A generator's silencer is a level drum of 2 mm mild steel, 496 mm in bore and 1,200 mm long, and this part closes it at each end, gas-tight. Exhaust enters the drum at about 550 °C and an estimated 2.3 kPa above the air outside, and water that condenses after a stop has to be let out through a threaded boss, 50 mm across with an M24 thread, which sits on the outer face as low as the drum allows. A quilted jacket covers the drum and its ends. With two in every set, 400 are made a year.

The pressure is low enough for a flat end, which needs no pressing tool. The disc is laser cut from 3 mm S235, the same kind of steel as the drum, so the two weld easily and grow alike when hot.

Taken as merely resting on its edge, the disc sees 1.24 x 0.0023 x 248² / 3² = 19 N/mm². Mild steel scales at 550 °C, so its life is to be tested; heat-resistant paint goes on after welding.

At 495.6 mm across it slides into the 496 mm bore with 0.2 mm all round, close enough to weld without filling a gap.

The drain hole is 26 mm, so it clears the boss's M24 thread, and lies 220 mm below the centre. The boss then reaches down to 245 mm, 3 mm from the drum's wall, so it can hardly go lower. About 15 mm of water stays below the hole. Both ends are the same piece.

The part in OpenSCAD (millimetres):

```openscad
// Silencer end.

$fn = 360;

SHEET = 2;
BOSS_THREAD = 24;
SILENCER_D = 500;
SILENCER_DISC = 3;
SILENCER_DRAIN = 220;

rotate([90, 0, 0])
    difference() {
        cylinder(d = SILENCER_D - 2 * SHEET - 0.4, h = SILENCER_DISC, center = true);
        // condensate drain
        translate([0, -SILENCER_DRAIN, 0])
            cylinder(d = BOSS_THREAD + 2, h = 2 * SILENCER_DISC, center = true);
    }
```
